This is the body of a 300 W servo motor, two to a robot, 3,000 a year. It holds the stator and joins the two end shields. Measured from its front end, the shields' inner faces stand 56 mm apart. Each shield is 60 mm square, has a spigot 53.97 mm in diameter and 2 mm long, and takes four M4 screws on a 70 mm circle, one at each corner; the screws reach 7 mm past the shield. The stator is 53.96 mm in diameter, with a 39 mm core and 51 mm over the windings. Six 1.3 mm leads come out sideways at 50.5 mm, through a plastic bush with a 5.92 mm body, a 4.4 mm bore and an 8 mm head, which is glued in from outside. Peak torque is 2.1 N m, and the stator's heat has to get out through this part. Keep within 62 mm square, as one of the two motors sits in a tight pod.

The shields are square and the stator is round, which points to a length of extruded square tube, bored out. Aluminium 6063 extrudes well and carries the heat outward, and black anodising helps to radiate it. The tube is 60 mm square, flush with the shields, sawn a little long and faced to 56 mm.

One 54 mm bore runs right through. It takes the stator, which is bonded in, and both spigots, so the shields' bearings are centred by a single cut. Spigots only 2 mm long don't hold the shields square; the tube's ends do, so both are faced square to the bore. That leaves 3 mm of wall at the middle of each side. The bond sees only 2.1 N m / 0.027 m = 78 N round the bore. The metal lies in the corners, where the M4 threads go, 8.5 mm deep at each end. A 6 mm hole in one side, 5.5 mm from the rear end, takes the bush, which keeps the leads off the metal's edge. Chamfers of 0.5 mm guide the spigots in.

The model, in build123d:

```python
"""Motor frame 300."""

import math
from collections import namedtuple
from functools import cache
from build123d import *

PITCH = {2.5: 0.45, 3: 0.5, 4: 0.7, 5: 0.8}
DRILL_POINT = 140
LEAD_IN = 0.5
Motor = namedtuple("Motor", "watts square corner circle screw shield spigot frame stator air bearing core shaft pilot brake teeth_from teeth_wide hub slots grams")
MOTOR_300 = Motor(300, 60, 5, 70, 4, 10, 2, 56, 54, 30, (10, 26, 8), 13, 8, 30, 24, 12, 9.6, 18, ((-15, -39), (-15, 39), (15, -39), (15, 39)), (520, 170, 330))
LEAD_HOLE = 6


def polar(r, degrees, centre=(0, 0)):
    return centre[0] + r * math.cos(math.radians(degrees)), centre[1] + r * math.sin(math.radians(degrees))


def bolt_circle(across, count, start=None):
    start = 180 / count if start is None else start
    return [polar(across / 2, start + k * 360 / count) for k in range(count)]


def tangent_way(a, b):
    """The direction of the outward normal on the tangent from circle a to circle b."""
    return math.degrees(math.atan2(b[1] - a[1], b[0] - a[0]) - math.acos((a[2] - b[2]) / math.dist(a[:2], b[:2])))


def chain(circles, inset=0):
    """A closed outline, anticlockwise round circles (x, y, r) that tangents join; a negative r is a hollow bend."""
    circles, edges = [(x, y, r - inset) for x, y, r in circles], []
    for before, this, after in zip(circles[-1:] + circles, circles, circles[1:] + circles[:1]):
        start, end = tangent_way(before, this), tangent_way(this, after)
        sweep = (end - start) % 360 if this[2] > 0 else -((start - end) % 360)
        edges.append(Edge.make_three_point_arc(*(polar(this[2], start + sweep * f, this) for f in (0, 0.5, 1))))
        edges.append(Edge.make_line(polar(this[2], end, this), polar(after[2], end, after)))
    return Wire(edges)


def rod(d, z0, z1, at=(0, 0), d1=None):
    """A cylinder along z, or a cone that ends at the diameter d1."""
    plane = Plane((*at, z0))
    return Solid.make_cylinder(d / 2, z1 - z0, plane) if d1 is None else Solid.make_cone(d / 2, d1 / 2, z1 - z0, plane)


FLIP = Rot(180, 0, 0)
Tapped = namedtuple("Tapped", "place d deep through", defaults=[False])


def turned(points):
    """The solid that a half section (r, z) sweeps about z."""
    return Solid.revolve(Face(Wire.make_polygon([(r, 0, z) for r, z in points])), 360, Axis.Z)


def tap_drill(d):
    return round(d - PITCH[d], 2)


def drilled_deep(d, deep):
    return deep + 3 * PITCH[d]


@cache
def tapped_hole(d, deep, through=False):
    """Down from z = 0; a blind one ends in its drill's point."""
    if through:
        return rod(d, -deep, 0.4)
    r, end = tap_drill(d) / 2, drilled_deep(d, deep)
    return turned([(0, 0.4), (d / 2, 0.4), (d / 2, -deep), (r, -deep), (r, -end), (0, -end - r / math.tan(math.radians(DRILL_POINT / 2)))])


def tapped(holes):
    return [hole.place * tapped_hole(*hole[1:]) for hole in holes]


def square(motor, grow=0):
    half = motor.square / 2 - motor.corner
    return Face(chain([(x * half, y * half, motor.corner + grow) for x, y in ((1, -1), (1, 1), (-1, 1), (-1, -1))]))


def frame_holes(motor):
    return [Tapped(end * Pos(x, y), motor.screw, 8.5) for end in (Pos(0, 0, 0), Pos(0, 0, -motor.frame) * FLIP) for x, y in bolt_circle(motor.circle, 4)]


def lead_hole_z(motor):
    return motor.spigot + LEAD_HOLE / 2 + 0.5 - motor.frame


@cache
def motor_frame_piece(motor):
    """A length of extruded square tube, bored for the stator. Its front end is at z = 0, and it runs toward -z."""
    with BuildPart() as frame:
        extrude(square(motor), motor.frame, dir=(0, 0, -1))
        Hole(motor.stator / 2)
        chamfer(frame.edges().filter_by(GeomType.CIRCLE).filter_by(lambda e: e.radius > motor.corner + 1), LEAD_IN)
        add(tapped(frame_holes(motor)), mode=Mode.SUBTRACT)
        add(Pos(0, 0, lead_hole_z(motor)) * Rot(-90, 0, 0) * rod(LEAD_HOLE, 0, motor.square), mode=Mode.SUBTRACT)
    return frame.part


result = motor_frame_piece(MOTOR_300)
```
